Design the insulator that carries the live output rod of an RF matching box through its earthed wall.

- Datum: the outer face of the wall, a 5 mm aluminium plate with a 60 mm hole.
- Outside, a brass sleeve is screwed against the plate. It has a recess 72 mm across and 5 mm deep facing the plate, then a 60 mm opening. Metal must meet metal there, as this joint carries the return current.
- The rod's stem is 11.8 mm across. It runs from a 17 mm shoulder, 5 mm outside the datum, to an end face 40 mm inside it, where a copper strap is bolted on.
- The rod has a 5 mm cross hole, 20 mm from its inner end. A pin put through it must stop the rod turning while the strap's M6 screw is tightened.
- Electrical: 4 kV peak at 13.56 MHz, with 40 A rms in the rod.
- Room air: 5 to 40 C, warmer inside.
- Yearly need: 300.

PTFE is chosen because it loses very little at 13.56 MHz and stands the heat of a rod at 40 A. It is turned from rod.

PTFE creeps under steady pressure, so no screw may clamp it. Its flange, 71.8 mm across and 4.8 mm thick at the rim, lies in the sleeve's recess, and the sleeve bears on the plate. The recess centres the bush, with 0.1 mm of play all round, and a 59.6 mm step fills the plate's hole. A rim of 5 mm, as thick as the recess is deep, would leave nothing for tolerance or heat: slightly too thick, it would be clamped by the sleeve's screws and could hold the metal faces apart. At 4.8 mm it has 0.2 mm to spare, of which 50 K takes only 4.8 x 50 x (0.00012 - 0.00002) = 0.02 mm. Within the sleeve's 60 mm opening nothing presses on the flange, so its middle, 59.6 mm across, stays 5 mm thick and keeps the rod's shoulder 5 mm outside the datum.

From the step a 26 mm hub runs on to 39.5 mm inside the datum. It guides the stem in a 12 mm bore and ends 0.5 mm short of the rod's end face, behind the strap. The rod's shoulder rests on the outer face. The gap is there because over 50 K the PTFE outgrows the copper by about 45 x 50 x (0.00012 - 0.000017) = 0.23 mm. A bush as long as the stem, 45 mm, would then take the strap screw's pressure, creep and let the joint slacken. With the hub cut short, 0.5 - 0.23 = 0.27 mm stays free.

A 6 mm cross hole lines up with the rod's 5 mm one, with 1 mm to spare for the pin. It also opens a path for tracking: 7 mm through the hub's wall, 12 mm along the hub and 17 mm across the step, 36 mm in all. On the outer face the path from shoulder to sleeve is shorter, (60 - 17)/2 = 21.5 mm, for 4 kV peak.

The part in FreeCAD (millimetres):

```python
"""Output bush."""

import FreeCAD as App
import Part
from FreeCAD import Vector

EAST = Vector(1, 0, 0)
PLAY = 0.2
PLATE_T = 5
PORT_D, BUSH_D, BUSH_T, BUSH_HUB, BUSH_L = 60, 72, 5, 26, 40
ROD_STEM = 12
TOMMY_D = 5
TOMMY_AT = 20
STRAP_GAP = 0.5  # from the hub's end to the strap on the rod's end, for the warm PTFE to grow into


def disc(d, z0, z1):
    return Part.makeCylinder(d / 2, z1 - z0, Vector(0, 0, z0))


def cross_hole(d, z, length, way=EAST):
    return Part.makeCylinder(d / 2, length, Vector(0, 0, z) - way * (length / 2), way)


# The rim is thinner than the sleeve's recess is deep; the middle keeps the full height for the rod's shoulder
bush = disc(BUSH_D - PLAY, 0, BUSH_T - PLAY).multiFuse([
    disc(PORT_D - 2 * PLAY, -PLATE_T, BUSH_T),
    disc(BUSH_HUB, STRAP_GAP - BUSH_L, 0),
]).removeSplitter()
bush = bush.cut(disc(ROD_STEM, -BUSH_L - 1, BUSH_T + 1))
bush = bush.cut(cross_hole(TOMMY_D + 1, TOMMY_AT - BUSH_L, BUSH_HUB + 2))

result = bush
Part.show(result)
```
